An SG90 servo turns the sensor head of a small robot, and this part holds the servo out ahead of the robot's nose. Take the middle of the servo's body as datum. The body is 22.6 mm across the car and 12 mm deep, and its ears, which lie under this part, have 2.2 mm holes 28 mm apart. Two M3 female posts, 4.7 mm across flats, stand 18.5 mm behind the datum and 8.5 mm to each side, and end level with the ears' top. The head turns 8 mm above the post ends and hides them from a screwdriver, but the posts' lower ends stay within reach. Servo and head weigh 25 g together, and the servo stalls at 0.18 N m. It is in full view of pupils; 2,000 a year.

A flat shape with a window suits laser cutting, and aluminium 5052-H32 at 1.5 mm is light and stiff enough. At stall the posts, 17 mm apart, each take 0.18 / 0.017 = 11 N. The plate is powder-coated white, as pupils see it.

Screws from above could not be reached under the head. Instead, two M3 studs are clinched into 3.0 mm holes and point down into the posts, which are then fixed from their lower ends. The stud heads lie flush, so nothing there comes near the turning head.

The window is 23.2 by 12.6 mm, 0.3 mm larger than the servo on every side. Two 2.2 mm holes take the ear screws. At 35 mm wide, the plate keeps 2.4 mm of metal outside them. It is 34.5 mm long, with 7.5 mm behind the studs, where clinching needs firm metal. The rear corners are rounded to 4 mm and the front ones to 1 mm.

The part in FreeCAD (millimetres):

```python
"""Servo plate."""

import FreeCAD as App
import Part
from FreeCAD import Vector

M3 = 3
M2_CLEAR = 2.2
SERVO_Y = -92
SERVO_L = 22.6
SERVO_W = 12
EAR_PITCH = 28
PLATE_W, PLATE_FRONT, PLATE_BACK, PLATE_T, PLATE_R, PLATE_TIP_R, WINDOW_PLAY = 35, -100.5, -66, 1.5, 4, 1, 0.3
NOSE_POST_AT = (8.5, -73.5)
SIDES = (-1, 1)


def pair(at):
    """A place and its mirror image, the robot's right first."""
    return [(side * at[0], at[1]) for side in SIDES]


def upright_edges(shape, y):
    """The edges along z at the given y."""
    return [e for e in shape.Edges if e.BoundBox.ZLength > PLATE_T / 2 and abs(e.CenterOfMass.y - y) < 0.01]


def hole(x, y, radius):
    """A cutter right through the plate."""
    return Part.makeCylinder(radius, PLATE_T + 2, Vector(x, y, -1))


plate = Part.makeBox(PLATE_W, PLATE_BACK - PLATE_FRONT, PLATE_T, Vector(-PLATE_W / 2, PLATE_FRONT - SERVO_Y, 0))
plate = plate.makeFillet(PLATE_R, upright_edges(plate, PLATE_BACK - SERVO_Y))
plate = plate.makeFillet(PLATE_TIP_R, upright_edges(plate, PLATE_FRONT - SERVO_Y))

window_l = SERVO_L + 2 * WINDOW_PLAY
window_w = SERVO_W + 2 * WINDOW_PLAY
plate = plate.cut(Part.makeBox(window_l, window_w, PLATE_T + 2, Vector(-window_l / 2, -window_w / 2, -1)))  # SG90 window

for side in SIDES:
    plate = plate.cut(hole(side * EAR_PITCH / 2, 0, M2_CLEAR / 2))
for x, y in pair(NOSE_POST_AT):  # for M3 self-clinching studs, flush under the paint
    plate = plate.cut(hole(x, y - SERVO_Y, M3 / 2))

result = plate
Part.show(result)
```
